- Guards a motor's fan and leads its air onto the frame's cooling fins. Distances run from the joint between frame and rear shield, on the shaft axis.
- Rear shield: three lugs turned to a radius of 109.5 mm, one on top, 120° apart. Each has a radial M4 thread 6 mm behind the joint.
- Fan: Ø164 mm, from 34 to 76 mm behind the joint, 2,880 rpm. It draws air in from behind.
- Fins: their ends are raked. They begin 6.5 mm ahead of the joint at the roots, 87 mm from the axis, and about 18 mm ahead at the tips, 107 mm from it.
- Skid: its surface lies 112 mm below the axis.
- Room: 165 mm behind the joint, 125 mm to each side.
- Safety: a 12 mm test finger must not pass the air inlet.
- Surroundings: dust and splashing water, 10 to 35 °C; hands touch the edges.
- 3,000 are needed a year.

A light shell is enough, as it carries only itself and the push of the air. It is drawn from 1 mm steel sheet: a blank of about 350 mm is 1.6 times as wide as the cup, which one draw can manage. The grille is then pierced, and the shell is painted against rust.

- **Grille:** 121 square holes of 8 mm, 11 mm apart. With their rounded corners they measure 9.7 mm across the diagonal, so the 12 mm finger stays out. Together they open about 7,300 mm².
- **Diameter:** 221 mm fits over the shield's lugs and leaves 1.5 mm above the skid.
- **Length:** 105 mm. The mouth reaches 4 mm over the roots of the fins and ends about 7.5 mm short of their raked tips, so the air runs straight in between them. The grille stays 17.5 mm behind the fan.
- **Screw holes:** Ø5.5 mm for M4, which allows for the spread of a drawn shell.
- **Edges:** mouth and grille are broken by 0.25 mm for the hands.

The part in build123d (millimetres):

```python
"""Fan cowl. The origin is on the shaft axis at the mouth, 10.5 mm ahead of the joint; x runs backward, z up."""

import math
from build123d import *

SHEET_BREAK = 0.25
CLEAR = {4: 4.5, 5: 5.5, 6: 6.6, 8: 9, 10: 11}
DRILL_POINT = math.tan(math.radians(20)) / 2                      # of a 140 degree drill, in diameters
BOLT_ANGLES = (0, 120, 240)
COWL_X, COWL_R, COWL_T, COWL_STRAIGHT, COWL_L, COWL_END_R = 166.5, 110.5, 1, 73, 105, 79
COWL_SHOULDER, COWL_CORNER, COWL_SCREW_X = 26, 8, 183
GRILLE_HOLE, GRILLE_CORNER, GRILLE_PITCH, GRILLE_R = 8, 2, 11, 68
AFT = (1, 0, 0)
UP = (0, 0, 1)


def polar(angle, r, side=0):
    """y and z of a place r from the axis, and side across that radius."""
    a = math.radians(angle)
    return -r * math.sin(a) + side * math.cos(a), r * math.cos(a) + side * math.sin(a)


def across(x):
    """The plane square to the shaft at x."""
    return Plane.YZ.offset(x)


def outline(points, plane=Plane.XY):
    """A face through corners (u, v) or (u, v, radius)."""
    if sum(a[0] * b[1] - a[1] * b[0] for a, b in zip(points, [*points[1:], points[0]])) < 0:
        points = points[::-1]
    with BuildSketch(plane) as face:
        Polygon(*[p[:2] for p in points], align=None)
        for p in points:
            if len(p) > 2:
                fillet(face.vertices().sort_by_distance((*p[:2], 0))[0], p[2])
    return face.sketch


def turn_x(points, at=(0, 0), mode=Mode.ADD):
    """Revolves corners (x, r) about the line along x through y, z."""
    revolve(outline(points, Plane((0, *at), x_dir=AFT, z_dir=UP)), Axis((0, *at), AFT), mode=mode)


def bore(at, along, d, depth, point=False):
    """A hole from a face, flat-bottomed or ending in the drill's point."""
    mouth = Plane(at, z_dir=along)
    section = outline([(0, 0), (d / 2, 0), (d / 2, depth), (0, depth + DRILL_POINT * d * point)], Plane(at, x_dir=mouth.x_dir, z_dir=-mouth.y_dir))
    revolve(section, Axis(at, along), mode=Mode.SUBTRACT)


def grille_places():
    rows = [k * GRILLE_PITCH for k in range(-(GRILLE_R // GRILLE_PITCH), GRILLE_R // GRILLE_PITCH + 1)]
    return [(y, z) for y in rows for z in rows if math.hypot(y, z) <= GRILLE_R]


def cowl_profile(inset):
    """From the mouth to the middle of the grille, inset under the skin."""
    slant = inset * math.tan(math.radians(22.5))
    return [(0, COWL_R - inset), (COWL_STRAIGHT - slant, COWL_R - inset, COWL_SHOULDER - inset),
            (COWL_L - inset, COWL_END_R - slant, COWL_CORNER - inset), (COWL_L - inset, 0)]


with BuildPart() as cowl:
    turn_x(cowl_profile(0) + cowl_profile(COWL_T)[::-1])
    with BuildSketch(across(COWL_L)):
        with Locations(grille_places()):
            RectangleRounded(GRILLE_HOLE, GRILLE_HOLE, GRILLE_CORNER)
    extrude(amount=-COWL_T, mode=Mode.SUBTRACT)
    # The mouth and the outside of the grille are brushed
    mouth, *_, grille = cowl.faces().filter_by(Axis.X).sort_by(Axis.X)
    chamfer(mouth.edges() + grille.inner_wires().edges(), SHEET_BREAK)
    for angle in BOLT_ANGLES:
        bore((COWL_SCREW_X - COWL_X, *polar(angle, COWL_R + 1)), (0, *polar(angle, -1)), CLEAR[5], 4)

result = cowl.part
```
